Abrasive concrete at up to 75 bar has to pass from a larger pipe into a smaller one without a step that could start a blockage. The inlet joins a bolted DN125 coupling: the mating end has a 124 mm bore and a 148 mm collar 17 mm long, and the coupling grips behind the collar between 142 and 148 mm diameter. The gasket is 147 mm across. The outlet is welded to a straight pipe of 114.3 mm outside and 105.3 mm bore, which is cut to suit this part's length. The lathe takes one metre. Sixty are made a year.

A gentle bore matters most, because aggregate wedges in a sharp taper. The bore narrows from 124 to 105.3 mm over the full 260 mm, a half angle of about 2°. It meets the pipe and the gasket with no step.

The part is turned from S355 in one piece with its collar, so no weld lies in the coupled end. The collar copies its mate: 148 mm across and 17 mm long. If pressure reaches the gasket's rim, it pulls with 7.5 × π/4 × 147² = 127 kN. On the ring that the coupling grips, 1,370 mm², that is 93 MPa.

Outside, a 133 mm cylinder behind the collar leaves room for the coupling, then a cone runs down to 114.3 mm. The wall is thinnest at the outlet, 4.5 mm like the pipe, where the hoop stress is 7.5 × 105.3 / 9 = 88 MPa.

The part in build123d (millimetres):

```python
"""Reducer."""

from collections import namedtuple
from math import radians, sin, tan
from build123d import *

LINE_D = 133
LINE_BORE = 124
COLLAR_D = 148
COLLAR_LIP = 17
COLLAR_LENGTH = 45
COUPLING_BOLTS = 108
MAIN_D = 114.3
MAIN_BORE = 105.3
REDUCER_LENGTH = 260
PipeEnd = namedtuple("PipeEnd", "d bore collar bolts")
DN125 = PipeEnd(LINE_D, LINE_BORE, COLLAR_D, COUPLING_BOLTS)


def outline(*corners):
    """A face through corners (u, v) or (u, v, radius)."""
    points, ends, edges = [Vector(c[0], c[1]) for c in corners], [], []
    for k, (corner, p) in enumerate(zip(corners, points)):
        r = corner[2] if len(corner) > 2 else 0
        u, v = (points[k - 1] - p).normalized(), (points[(k + 1) % len(points)] - p).normalized()
        half = radians(u.get_angle(v)) / 2
        ends.append((p + u * (r / tan(half)), p + (u + v).normalized() * (r / sin(half) - r), p + v * (r / tan(half))) if r else (p, None, p))
    for (start, middle, end), following in zip(ends, ends[1:] + ends[:1]):
        if middle is not None:
            edges.append(Edge.make_three_point_arc(start, middle, end))
        if (following[0] - end).length > 1e-6:
            edges.append(Edge.make_line(end, following[0]))
    face = Face(Wire(edges))
    return face if face.normal_at().Z > 0 else -face


def turned(*corners, mode=Mode.ADD):
    """Revolves a line of (radius, z) about z."""
    revolve(Plane.XZ * outline(*corners), Axis.Z, mode=mode)


def collar_line(z, size=DN125):
    """The outside of a pipe end whose face is at z."""
    return [(size.d / 2, z - COLLAR_LIP), (size.collar / 2, z - COLLAR_LIP), (size.collar / 2, z - 1), (size.collar / 2 - 1, z), (size.bore / 2, z)]


with BuildPart() as reducer:
    turned((MAIN_BORE / 2, -REDUCER_LENGTH), (MAIN_D / 2, -REDUCER_LENGTH), (LINE_D / 2, -COLLAR_LENGTH), *collar_line(0))

result = reducer.part
```
